This part carries the tyre of a mower's drive wheel and is the face that people see. It turns with a metal motor drum.

Take the drum's inner face as zero and measure outward along the axis. The drum has a flange 163 mm across from 0 to 5 mm, and behind it a body 141 mm across that ends at 38 mm. Three 5 mm holes in the flange, on a 77 mm radius and 120° apart, can be reached from the inner side. A cover plate 175 mm across and 3.5 mm thick closes the inner side at zero; it has three holes in line with these.

The rubber tyre runs from -5 to 39 mm. Its bore is 166 to 167 mm before stretching, with five grooves along it, 3.1 mm wide and 72° apart. Below zero the bore widens to about 175.5 mm and goes round the cover plate. It must neither slip at 12 N m nor walk off sideways across a slope. The mower's flank lies at 58 mm.

The wheel lives in sun, mud and hose water. Yearly need: 120,000.

Sun and a visible face point to ASA, moulded in one piece so that no separate wheel cover is needed.

The tyre stretches over a drum 170 mm across. A flange 175 mm across stops it on the outside, and the cover plate does so on the inside. Five keys, 3 mm wide and 2 mm high, take the torque: 12 N m / 0.086 m / 5 = 28 N each.

Three posts stand on the motor's flange at 5 mm, over its holes. Thread-forming 4.2 mm screws come in from the inner side, so the face shows none. Short ribs tie each post to the drum.

The face is a shallow cone, 46 mm out at the centre and about 41 mm at the edge, so its 2.5 mm wall clears the motor body. Five marks and five fans of seven grooves are sunk 0.5 to 0.7 mm into it. They open straight outward and need no slide.

The part in build123d (millimetres):

```python
"""Wheel rim."""

import math
from build123d import *

THIN = 2.5
COVE = 1.2
PILOT = {2.9: 2.3, 3.5: 2.8, 4.2: 3.3}  # cored holes for thread-forming screws
BOSS = {2.9: 6, 3.5: 7, 4.2: 8.4}
RIM_R = 85
TYRE_Z = (-5, 39)
FACE_Z = (41, 46)
SPOKES = 5
RIM_EDGE, RIM_FOOT = RIM_R + 2.5, 0.5  # the tyre is shut in between the rim's flange and the hub cover, which has the same radius
HUB_FLANGE = (81.5, 5)
HUB_BOLTS = 77


def tan(degrees):
    return math.tan(math.radians(degrees))


def polar(r, degrees):
    return r * math.cos(math.radians(degrees)), r * math.sin(math.radians(degrees))


def around(r, count, first=0):
    return [polar(r, first + 360 * k / count) for k in range(count)]


def rect(x0, x1, y0, y1, r=0):
    return [(x0, y0, r), (x1, y0, r), (x1, y1, r), (x0, y1, r)]


def outline(corners, inset=0, level=0, plane=Plane.XY):
    """A closed wire through corners (u, v, radius), moved inward by inset."""
    points = [Vector(c[0], c[1], level) for c in corners]
    sense = math.copysign(1, sum(a.cross(b).Z for a, b in zip(points, points[1:] + points[:1])))
    arcs = []
    for k, (point, corner) in enumerate(zip(points, corners)):
        a, b = (point - points[k - 1]).normalized(), (points[(k + 1) % len(points)] - point).normalized()
        turn = math.atan2(a.cross(b).Z, a.dot(b))
        point += Vector(-a.Y - b.Y, a.X + b.X) * (sense * inset / (1 + a.dot(b)))
        r = max(corner[2] - inset * sense * math.copysign(1, turn), 0.25) if len(corner) > 2 and corner[2] else 0
        reach = r * math.tan(abs(turn) / 2)
        arcs.append([point - a * reach, point + (b - a).normalized() * r * (1 / math.cos(turn / 2) - 1), point + b * reach] if r else [point])
    edges = []
    for arc, after in zip(arcs, arcs[1:] + arcs[:1]):
        arc, start = [plane.from_local_coords(p) for p in arc], plane.from_local_coords(after[0])
        edges += [Edge.make_three_point_arc(*arc), Edge.make_line(arc[2], start)] if len(arc) > 1 else [Edge.make_line(arc[0], start)]
    return Wire(edges)


def sketch(corners, level=0, plane=Plane.XY, inset=0):
    return Face(outline(corners, inset, level, plane))


def section(corners):
    """Half a section (radius, z), to be revolved about z."""
    return sketch(corners, plane=Plane.XZ)


def pad(corners, z0, z1, draft=1, inset=0, plane=Plane.XY):
    """An outline carried from z0 to z1, narrowing by its draft."""
    if not draft:
        return Solid.extrude(sketch(corners, z0, plane, inset), plane.z_dir * (z1 - z0))
    return Solid.make_loft([outline(corners, inset, z0, plane), outline(corners, inset + abs(z1 - z0) * tan(draft), z1, plane)], ruled=True)


def peg(x, y, d, z0, z1, draft=0, plane=Plane.XY):
    """A round post or hole, d across at z0."""
    foot = Plane(plane.from_local_coords((x, y, z0)), z_dir=plane.z_dir * math.copysign(1, z1 - z0))
    return Solid.make_cone(d / 2, d / 2 - abs(z1 - z0) * tan(draft), abs(z1 - z0), foot) if draft else Solid.make_cylinder(d / 2, abs(z1 - z0), foot)


def boss(x, y, size, root, top):
    """A screw boss with its nominal diameter at the top."""
    return peg(x, y, BOSS[size] + 2 * abs(top - root) * tan(0.6), root, top, 0.6)


def pilot(x, y, size, mouth, end):
    """The cored hole for a thread-forming screw."""
    return peg(x, y, PILOT[size] + 0.1, mouth, end, 0.6)


def turned(corners):
    return Solid.revolve(section(corners), 360, Axis.Z)


def common(a, b):
    return Compound(a.intersect(b).solids())


RIM_SCREWS = around(HUB_BOLTS, 3)


def face_z(r):
    """The height of the wheel's conical face."""
    return FACE_Z[1] - 1 - (FACE_Z[1] - 1 - FACE_Z[0]) * max(r - 19, 0) / (RIM_R - 19)


def tyre_keys(grow):
    return [Rot(0, 0, a) * pad(rect(RIM_R - 2 - 2 * bool(grow), RIM_R + 2 + grow, -1.5 - grow, 1.5 + grow), TYRE_Z[1] + 0.5, RIM_FOOT - 3 * bool(grow), 0.6 * (not grow)) for a in range(0, 360, 72)]


low, high, edge = RIM_FOOT, TYRE_Z[1], RIM_EDGE
sunk = turned([(10, face_z(19) - 0.7 + 0.8), (95, face_z(95) - 0.7), (95, 60), (10, 60)])
spokes, between = [360 * k / SPOKES for k in range(SPOKES)], 180 / SPOKES
marks = [[polar(82, a - 19), polar(61, a), polar(82, a + 19), polar(82.5, a + 6), polar(82.5, a - 6)] for a in spokes]
marks += [[polar(r, a + between + 6 * k + da) for r, da in ((26, -1.6), (78 - 3 * abs(k), -1.6), (78 - 3 * abs(k), 1.6), (26, 1.6))] for a in spokes for k in range(-3, 4)]
with BuildPart() as rim:
    revolve(section([(0, FACE_Z[1]), (17.5, FACE_Z[1]), (19, face_z(19)), (edge - 0.2, face_z(edge)), (edge, high), (RIM_R + 0.2, high), (RIM_R - 0.3, low), (RIM_R - 2.3, low),
                     (RIM_R - 2.8, face_z(RIM_R - 2.8) - THIN, COVE), (19, face_z(19) - THIN), (0, face_z(19) - THIN + 0.5)]), Axis.Z)
    add(common(Compound([pad(mark, 35, 55, 0) for mark in marks]), sunk), mode=Mode.SUBTRACT)
    add(tyre_keys(0) + [boss(x, y, 4.2, face_z(HUB_BOLTS) - 1.5, HUB_FLANGE[1]) for x, y in RIM_SCREWS]
        + [Rot(0, 0, a) * pad(rect(HUB_BOLTS + 3, RIM_R - 1.5, -1.1, 1.1), face_z(RIM_R) - 1.5, HUB_FLANGE[1] + 1, 0.5) for a in (0, 120, 240)])
    add([pilot(x, y, 4.2, HUB_FLANGE[1], face_z(HUB_BOLTS) - THIN - 1) for x, y in RIM_SCREWS], mode=Mode.SUBTRACT)

result = rim.part
```
